A ratchet's spool is two half-round steel bars, 25 mm across together, lying flat to flat with a 4 mm gap. Something must stop them sliding out endways through the handle's arms. It takes only sideways knocks, none of the strap's pull.

Measured along the spool from mid-width, the arm's outer face is at 36.68 mm and the bars end at 44 mm. A 5 mm hole runs square through both bars at 38.8 mm. The arm turns against this part, so it must not spread toward the arm. Sliding plates pass close by: nothing may reach beyond 20.8 mm from the spool's axis.

It is fitted from one side, with spool, wheels and arms already stacked. It must not shake loose on the road or rust away. Two go in each ratchet, so 400,000 a year.

Knocks are the only load, so a bent wire is enough, and it costs far less than a turned pin with a clip. I use 3.5 mm S235, zinc plated and soft enough to bend in place.

The head is bent over 65° beforehand. The straight end goes through both bars, and its tail is then bent 45° the other way. Both ends lean round the spool, not along it, so the wire, centred in its hole, is 0.37 mm from the arm. The hole leaves it 0.75 mm to either side and lets it turn a little, so its flank or the edge of an end can touch the arm. The ends lean opposite ways, so whichever way the pin turns, one of them meets the arm and stops it.

The straight part is 21.4 mm, shorter than the 25 mm spool. The 4 mm radius bends therefore start inside the holes, where the 1.5 mm of clearance makes room for them, and the ends stay low. With a 5 mm head and a 6 mm tail, they keep within about 20.2 mm of the axis.

The part in OpenSCAD (millimetres):

```openscad
// Retaining pin. The spool's axis is z, and z = 0 lies 38.8 mm from mid-width; the pin's straight part runs along y.

$fn = 96;

PIN_D = 3.5;
PIN_R = 4;
PIN_L = 21.4;
// both ends pass inside the sliding plates
PIN_HEAD = 5;
PIN_HEAD_ANGLE = 65;
PIN_TAIL = 6;
PIN_TAIL_ANGLE = 45;

eps = 0.01;

// A bend at the +y end of the straight part, then a straight leg.
module bent_end(length, angle) {
    translate([PIN_R, PIN_L / 2, 0])
        rotate(180 - angle) {
            rotate_extrude(angle = angle)
                translate([PIN_R, 0])
                    circle(d = PIN_D);
            translate([PIN_R, eps, 0])
                rotate([90, 0, 0])
                    cylinder(d = PIN_D, h = length + eps);
        }
}

union() {
    bent_end(PIN_HEAD, PIN_HEAD_ANGLE);

    rotate([90, 0, 0])
        cylinder(d = PIN_D, h = PIN_L + 2 * eps, center = true);

    // The pin's tail is bent over once it is through the spool.
    rotate(180)
        bent_end(PIN_TAIL, PIN_TAIL_ANGLE);
}
```
